For service, the head of a mask aligner comes off first, then its sheet cover lifts straight up. Air lines and cables to the head above must therefore part at the cover's surface, on a support that stays on the machine's base.

- Base: a pad, 84 mm wide, with two M5 threads 56 mm apart. Midway between them is the datum. The pad reaches 14 mm forward of it and 20 mm back.
- Cover: its top surface is 213 mm above the pad. Its opening is 83 mm wide and runs from 48.5 mm in front of the datum to 19.5 mm behind. The support should fill it flush.
- Connectors: three M12 hose unions with 17 mm hexagons, and two M16 cable sockets with 22 mm flanges. All point up, and their nuts go on from below. One socket carries the lamp's supply, up to 110 V; the base is earthed.
- Load: a hand pressing a plug in, at most 100 N on any connector.
- Yellow clean room, 22 °C. Yearly need: 120.

A single strip of sheet steel, laser-cut and bent twice, reaches from the base to the cover's surface without tooling. It is DC01, powder-coated. The coat insulates it from the base, and under plain screws nothing would earth it, though one socket carries up to 110 V. A toothed lock washer therefore goes under the head of each M5 screw and bites through the coat to the steel, so that the screws earth the support to the base.

The side view is a C, open to the front. The pad ends 2 mm behind the upright wall, so the 30 mm foot folds forward. The 62 mm top folds the same way and fills the opening with a gap of 4.5 mm in front and 1.5 mm at the sides. At the back, the bend's 6 mm outer radius widens the gap to 7.5 mm at the surface. The open front gives access to the nuts.

The top has three 12.5 mm and two 16.3 mm holes, at least 24 mm apart, so that hexagons and flanges clear each other.

The sheet is 3 mm thick for stiffness. A push of 100 N on the front row acts 48.5 mm from the wall and bends it with 4,850 N mm. The wall's bending alone lowers the front row by 4,850 × 210 × 48.5 / (210,000 × 180) = 1.3 mm. Sheet of 2 mm would dip more than three times as far. The stress is only 4,850 / (80 × 3² / 6) = 40 MPa.

The same push leans the top forward by 4,850 × 210² / (2 × 210,000 × 180) = 2.8 mm. A top of 65 mm would leave only 1.5 mm in front, strike the cover's edge and rub off its coat. The top is therefore 62 mm long. That leaves a gap of 4.5 mm in front, and the 22 mm flanges, which reach 61 mm, still lie on the sheet.

The model, in OpenSCAD:

```openscad
// Riser. The origin lies on the pad at the wall's back face, 18 mm behind the datum; the front is toward -y.

$fn = 96;

CLEARANCE_M5 = 5.5;
BASE_Z = 665;
PAD_H = 11;
PAD_Z = BASE_Z + PAD_H;
FEEDER_TOP = 889;
RISER_W = 80;
RISER_D = 62; // clears the cover when a push leans the top forward
RISER_T = 3;
RISER_FOOT = 30;
RISER_HOLES = [[-28, -18], [28, -18]]; // toothed lock washers under the screw heads earth the riser
RISER_PORTS = [[0, -50], [24, -50], [24, -22]];
RISER_OUTLETS = [[-26, -50], [-26, -21]];
PORT_D = 12.5;
OUTLET_D = 16.3;

h = FEEDER_TOP - PAD_Z;
eps = 0.01;

// Vertical holes through a sheet whose top face is at z.
module drill(d, depth, points, z) {
    for (p = points)
        translate([p[0], p[1], z - depth - eps])
            cylinder(d = d, h = depth + 2 * eps);
}

// One side of the bent sheet, drawn in (y, z) and running on past its free ends.
module bend_line(inset, radius) {
    translate([-2 * RISER_D, inset])
        offset(r = radius) offset(delta = -radius)
            square([2 * RISER_D - inset, h - 2 * inset]);
}

// Bent sheet: the inside radius is one thickness.
module folded() {
    intersection() {
        difference() {
            bend_line(0, 2 * RISER_T);
            bend_line(RISER_T, RISER_T);
        }
        // The foot and the top end at different depths.
        union() {
            translate([-RISER_FOOT, -eps])
                square([RISER_FOOT + eps, h / 2 + 2 * eps]);
            translate([-RISER_D, h / 2])
                square([RISER_D + eps, h / 2 + eps]);
        }
    }
}

module riser() {
    difference() {
        rotate([90, 0, 90])
            linear_extrude(RISER_W, center = true)
                folded();
        drill(CLEARANCE_M5, RISER_T, RISER_HOLES, RISER_T);
        drill(PORT_D, RISER_T, RISER_PORTS, h);
        drill(OUTLET_D, RISER_T, RISER_OUTLETS, h);
    }
}

riser();
```
